The right upper arm of a toy robot is made of two cemented halves, and this is the rear one. It turns by hand at the shoulder and carries the forearm. Datum: where the shoulder axis crosses the chest's side; x runs outward and z up. The axis rises 11° toward the outside. The seam is the upright plane through it.

- Chest: a round seat of 8.2 mm, 3 mm long, with a friction ring for an 8 mm journal. Behind it there is room for 11.2 mm diameter, 2.6 mm deep.
- Elbow: a 2.5 mm steel pin across at x 12.2, z −28, with an O-ring of 2.5 × 1.5 mm at its middle, to be squeezed by a fifth of its cord.
- Forearm: its slot is 10.7 mm wide. The slot's rear wall, 5.2 mm behind the pin's axis, has to stop the arm when straight.
- Front half: sockets of 1.65 mm, 2.4 deep, at (12.2, −20) and (9.3, −6).
- Armour: a shell round the upper part of the arm, cemented to the front half. Its 1.5 mm wall passes between chest and arm, 0.3 mm off the chest's side, and has a seat of 8.1 mm on the journal.

Count on a downward pull of 70 N at the elbow. We make 100,000 a year.

Pulled down at the elbow, the arm bends its shoulder journal, so that is the place to size. The journal is 8 mm with a 4.6 mm hole, which keeps a moulded wall of 1.7 mm. With both halves cemented its section modulus is 45 mm³, and 70 × 12.2/45 = 19 MPa, about half of what ABS bears.

This half carries its share of the journal and of an 11 mm flange, 2.4 mm thick, that holds the arm behind the chest's seat.

The lower end is 10.2 mm wide, for 0.25 mm on each side in the forearm's slot. It is rounded about the pin, and its flat back at 5.2 mm meets the slot's rear wall when the arm is straight. A thick rib inside forms the O-ring's groove, 4.9 mm across, which squeezes the cord by a fifth. The pin turns in a 2.65 mm hole.

Elsewhere the wall is 1.5 mm. Two 1.6 mm pins enter the front half's sockets.

The part in CadQuery (millimetres):

```python
"""Upper arm back right.

The origin is at floor level in the middle of the upright robot. The brief's datum lies at (-26.3, 0, 160); outward is -x, and the rear is +y.
The half is drawn for the left arm and mirrored at the end.
"""

import math
import cadquery as cq

WALL = 1.5
END_DRAFT = 2.0
LINE_WIDTH, LINE_DEPTH = 0.5, 0.35  # panel lines
SHOULDER_X, SHOULDER_Z, SHOULDER_TILT = 26.3, 160, 11
ELBOW_Z = 132
RIB_DRAFT = 0.7
LEAD_IN = 0.3
DOWEL_BOSS, DOWEL_D, DOWEL_L = 3.4, 1.6, 2
SHOULDER_RING = (8, 1)
ELBOW_RING = (2.5, 1.5)
SQUEEZE = 0.2  # of their cord
PIN_PLAY = 0.15


def tan(degrees):
    return math.tan(math.radians(degrees))


def beside(points, by):
    """Corners moved square to their edges, to the right of the way they run."""
    flat, moved = [cq.Vector(*p) for p in points], []
    ways = [(b - a).normalized() for a, b in zip(flat, flat[1:])]
    for here, a, b in zip(flat, ways[:1] + ways, ways + ways[-1:]):
        mitre = (a + b) * (1 / (1 + a.dot(b)))
        moved.append((here.x + by * mitre.y, here.y - by * mitre.x))
    return moved


def stroke(line, width):
    """The outline of a band along a line of corners."""
    return beside(line, width / 2) + beside(line, -width / 2)[::-1]


def spans(lengths, blends):
    """Straights and blends along a line of corners, as lists of (corner, next corner, share of the way)."""
    ends, out = [], []
    for k, length in enumerate(lengths):
        a, b = blends[k] / length, blends[k + 1] / length
        ends.append((a / (a + b),) * 2 if a + b > 0.8 else (a, 1 - b))
    for k, (a, b) in enumerate(ends):
        n = k + 1
        if b > a:
            out.append([(k, n, a), (k, n, b)])
        if blends[n] and n < len(blends) - 1:
            out.append([(k, n, b), (k, n, 1), (n, n + 1, ends[n][0])])
    return out


def levelled(ring):
    """A section's corners laid into their mean plane, so that it can close the body."""
    centre = sum(ring, cq.Vector()) * (1 / len(ring))
    normal = sum(((a - centre).cross(b - centre) for a, b in zip(ring, ring[1:] + ring[:1])), cq.Vector()).normalized()
    return [p - cq.Vector(0, (p - centre).dot(normal) / normal.y, 0) for p in ring], normal


def sunk(net, depth):
    """A net of sections moved inward by depth, for the inside of a wall."""
    rows, columns = len(net), len(net[0])
    way = math.copysign(1, levelled(net[rows // 2])[1].dot(sum(net[-1], cq.Vector()) - sum(net[0], cq.Vector())))
    caps = {0: levelled(net[0])[1] * way, rows - 1: levelled(net[-1])[1] * -way}
    moved = [[] for _ in net]
    for i in range(rows):
        for j in range(columns):
            along = [(net[i + s][j] - net[i][j]) * s for s in (-1, 1) if 0 <= i + s < rows]
            across = [(net[i][j + s] - net[i][j]) * s for s in (-1, 1) if 0 <= j + s < columns]
            normals = [a.cross(b).normalized() * way for a in along for b in across] + ([caps[i]] * 2 if i in caps else [])
            normals = [(n.x, n.y, n.z * (0 < j < columns - 1)) for n in normals]
            shift = (0, 0, 0)
            for _ in range(12):
                lack = [(depth - sum(a * b for a, b in zip(n, shift))) / len(normals) for n in normals]
                shift = [s + sum(f * n[k] for f, n in zip(lack, normals)) for k, s in enumerate(shift)]
            moved[i].append(net[i][j] + cq.Vector(*shift))
    return moved


def curve(points):
    return cq.Edge.makeBezier(list(points))


def on_curve(points, t):
    """The place at t on the curve of three control points."""
    a, b, c = points
    return a * (1 - t) ** 2 + b * (2 * t * (1 - t)) + c * t**2


def patch(rows):
    """The surface over two or three rows of two or three control points."""
    columns = list(zip(*rows))
    if len(rows) == 2:
        return cq.Face.makeRuledSurface(curve(rows[0]), curve(rows[1]))
    if len(columns) == 2:
        return cq.Face.makeRuledSurface(curve(columns[0]), curve(columns[1]))
    # where two blends cross
    border = [curve(rows[0]), curve(columns[-1]), curve(rows[-1][::-1]), curve(columns[0][::-1])]
    shares = (0.25, 0.5, 0.75)
    inner = [on_curve([on_curve(row, t) for row in rows], s) for s in shares for t in shares]
    return cq.Face.makeNSidedSurface(border, inner)


def blend_loft(net, row_blends, corner_blends, depth=0.0):
    """A loft through sections of corners, straight from corner to corner, with every crease blended over its given length.
    The sections begin and end on the parting plane. With depth: the same body, that far under the skin."""
    columns = len(net[0])
    steps = [sum((b - a).Length for a, b in zip(*pair)) / columns for pair in zip(net, net[1:])]
    sides = [sum((ring[j + 1] - ring[j]).Length for ring in net) / len(net) for j in range(columns - 1)]
    net = [levelled(net[0])[0], *net[1:-1], levelled(net[-1])[0]]
    if depth:
        net = sunk(net, depth)
        past = min(p.z for ring in net for p in ring[1:-1] + [cq.Vector()]) - 0.4 - depth / 2
        net = [[cq.Vector(p.x, p.y, past) if j in (0, columns - 1) else p for j, p in enumerate(ring)] for ring in net]
        net = [levelled(net[0])[0], *net[1:-1], levelled(net[-1])[0]]
    net = [[cq.Vector(p.x, p.z, p.y) for p in ring] for ring in net]
    along, across = (spans(lengths, [b * (b > depth) for b in blends]) for lengths, blends in ((steps, row_blends), (sides, corner_blends)))

    def point(row, column):
        (i, k, s), (j, n, t) = row, column
        return (net[i][j] * (1 - t) + net[i][n] * t) * (1 - s) + (net[k][j] * (1 - t) + net[k][n] * t) * s

    faces = [patch([[point(r, c) for c in strip] for r in band]) for band in along for strip in across]
    rim, chords = (across[0][0], across[-1][-1]), []
    for row in (along[0][0], along[-1][-1]):
        chords.append(curve([point(row, c) for c in rim]))
        faces.append(cq.Face.makeFromWires(cq.Wire.assembleEdges([curve([point(row, c) for c in strip]) for strip in across] + chords[-1:])))
    faces.append(cq.Face.makeFromWires(cq.Wire.assembleEdges([curve([point(r, c) for r in band]) for band in along for c in rim] + chords)))
    return cq.Solid.makeSolid(cq.Shell.makeShell(faces))


LUG_X, LUG_R = (33.4, 43.6), 5.2  # the upper arm's end, on which the elbow turns


def arm_row(z, blend, inside, outside, out):
    return z, blend, (inside, 0), (inside + 0.15, out - 1.6), (inside + 1.7, out), (outside - 1.7, out), (outside - 0.15, out - 1.6), (outside, 0)


# A row is (height, blend, corner, ...), and a corner is (across, out from the parting)
UPPER_ARM = [
    arm_row(127.4, 0, *LUG_X, 2.2), arm_row(130, 2, *LUG_X, LUG_R), arm_row(142.6, 0.6, *LUG_X, LUG_R),
    arm_row(147, 1, 31.2, 43.4, LUG_R), arm_row(153, 1, 30.6, 42, LUG_R), arm_row(165.5, 0, 28.3, 36.6, LUG_R),
]


def body(depth=0.0):
    """The half as a solid, or what lies more than depth under its surface."""
    ends = {0: tan(END_DRAFT), len(UPPER_ARM) - 1: -tan(END_DRAFT)}
    net = [[cq.Vector(across, row[0] + ends.get(k, 0) * out, out) for across, out in row[2:]] for k, row in enumerate(UPPER_ARM)]
    return cq.Workplane(obj=blend_loft(net, [row[1] for row in UPPER_ARM], [0, 0.6, 0.6, 0.6, 0.6, 0], depth))


STUB_D = SHOULDER_RING[0]
STUB_FLANGE_D = 11
STUB_FLANGE_T = 2.4
STUB_SEAT = 3

# x runs up across the shoulder's axis, y out along it
shoulder_plane = cq.Plane(origin=(SHOULDER_X, 0, SHOULDER_Z), xDir=(-tan(SHOULDER_TILT), 0, 1), normal=(0, 1, 0))

ELBOW_X = sum(LUG_X) / 2
ELBOW_PIN_D = ELBOW_RING[0]
DOWELS = [(ELBOW_X, 140), (35.6, 154)]

# panel line
engraving = (
    cq.Workplane("XZ", origin=(0, -3, 0))
    .polyline(stroke([(35.6, 149), (35.6, 145.4), (39.4, 142.6), (39.4, 138)], LINE_WIDTH))
    .close()
    .extrude(-32)
    .cut(body(LINE_DEPTH))
)

# half of the flanged shoulder journal
inside = -STUB_SEAT - 0.15
end = inside - STUB_FLANGE_T
stub = (
    cq.Workplane(shoulder_plane)
    .polyline([(0, end), (STUB_FLANGE_D / 2, end), (STUB_FLANGE_D / 2, inside), (STUB_D / 2, inside), (STUB_D / 2, 3.8), (0, 3.8)])
    .close()
    .revolve(180, (0, 0, 0), (0, -1, 0))
)

# Bosses and ribs, ended inside the wall
within = body(WALL / 2)
posts = cq.Compound.makeCompound([
    cq.Solid.makeCone(DOWEL_BOSS / 2, DOWEL_BOSS / 2 + 30 * tan(RIB_DRAFT), 30, cq.Vector(x, 0, z), cq.Vector(0, 1, 0))
    for x, z in DOWELS
])
bosses = cq.Workplane(obj=posts).intersect(within)
studs = (
    cq.Workplane("XZ", origin=(0, 0.5, 0))
    .pushPoints(DOWELS)
    .circle(DOWEL_D / 2)
    .extrude(0.5 + DOWEL_L)
    .faces("<Y")
    .chamfer(LEAD_IN)
)

# the friction ring's seat
rib_height = ELBOW_Z + 3.5 - 127
rib_growth = 2 * 32 * tan(RIB_DRAFT)
rib = (
    cq.Workplane("XZ", origin=(ELBOW_X, 0, 127 + rib_height / 2))
    .rect(4, rib_height)
    .workplane(offset=-32)
    .rect(4 + rib_growth, rib_height + rib_growth)
    .loft(ruled=True)
    .intersect(within)
)

# upper arm openings
shoulder_bore = (
    cq.Workplane(shoulder_plane)
    .moveTo(0, -6)
    .rect((STUB_D - 3.4) / 2, 11.5, centered=False)
    .revolve(360, (0, 0, 0), (0, 1, 0))
)
elbow_bore = cq.Workplane("YZ", origin=(30, 0, ELBOW_Z)).circle((ELBOW_PIN_D + PIN_PLAY) / 2).extrude(17)

# The groove that squeezes a friction ring onto its journal
journal, cord = ELBOW_RING
ring_groove = (
    cq.Workplane("YZ", origin=(ELBOW_X - 0.65 * cord, 0, ELBOW_Z))
    .circle(journal / 2 + cord * (1 - SQUEEZE))
    .extrude(1.3 * cord)
)

arm = (
    body()
    .cut(engraving)
    .union(stub)
    .cut(body(WALL))
    .union(bosses)
    .union(studs)
    .union(rib)
    .cut(shoulder_bore)
    .cut(elbow_bore)
    .cut(ring_groove)
)

result = arm.mirror("YZ")
```
